We need a soft tyre for a toy trailer's wheel. The rim is hard plastic, 72.6 mm in diameter at its middle, tapering to 72.4 at both edges, and 17 mm wide, with no flange or groove. The trailer rides level when the wheel rolls on a diameter between 76 and 80 mm.

Assemblers push the tyre on by hand, without adhesive, and it must not creep or walk off under about 0.5 N of wheel load at 50 rpm. It is used indoors and handled by children from eight up. The factory cannot mould it onto the wheel. Volume is 120,000 a year.

With no flange and no glue, only stretch can hold this tyre. I mould it in TPE with a bore of 71.1 mm, about 2% under the rim, closing to 70.8 in the middle. The last 0.5 mm at each edge flares out to rim size, so that it starts on easily by hand.

It is 77 mm across as moulded. Stretched on the rim with the same volume of rubber, it grows to about 78.5 mm, inside the allowed range. It covers the rim's full 17 mm.

Each shoulder has 24 notches, 5 mm wide, 6 long and 1 deep. Those of one side stand between those of the other, and a plain band 5 mm wide is left along the crown. The mould parts on that crown.

CAD program (FreeCAD, mm):

```python
"""Tyre. Its bore is drawn as moulded, 2% under the rim."""

import FreeCAD as App
import Part
from FreeCAD import Vector

WHEEL = 77
WHEEL_WIDTH = 17
RIM = 72.6
TREADS, TREAD_WIDTH, TREAD_LENGTH, TREAD_DEPTH, TYRE_STRETCH = 24, 5, 6, 1, 1.5
ORIGIN, X, Z = Vector(0, 0, 0), Vector(1, 0, 0), Vector(0, 0, 1)


def half_section(*points):
    """What is revolved about z, as (diameter, height)."""
    corners = [Vector(diameter / 2, 0, z) for diameter, z in points]
    return Part.Face(Part.makePolygon(corners + corners[:1]))


face, seat = WHEEL_WIDTH / 2, RIM - TYRE_STRETCH
half = [(seat, face - 0.5), (RIM, face), (WHEEL - 2.4, face), (WHEEL - 0.8, face - 0.8), (WHEEL - 0.2, face - 2.5)]

notch = Part.makeBox(
    2 * TREAD_DEPTH,
    TREAD_WIDTH,
    2 * TREAD_LENGTH,
    Vector(WHEEL / 2 - TREAD_DEPTH, -TREAD_WIDTH / 2, face - TREAD_LENGTH),
)
notch = notch.makeFillet(1.8, [e for e in notch.Edges if e.BoundBox.XLength > TREAD_DEPTH])

# The upper half with its treads; the lower one is the same, turned over and half a tread on
upper = half_section(*half, (WHEEL, 0), (seat - 0.3, 0)).revolve(ORIGIN, Z, 360)
upper = upper.cut([notch.rotated(ORIGIN, Z, i * 360 / TREADS) for i in range(TREADS)])
lower = upper.rotated(ORIGIN, Z, 180 / TREADS).rotated(ORIGIN, X, 180)

result = upper.fuse(lower)
Part.show(result)
```
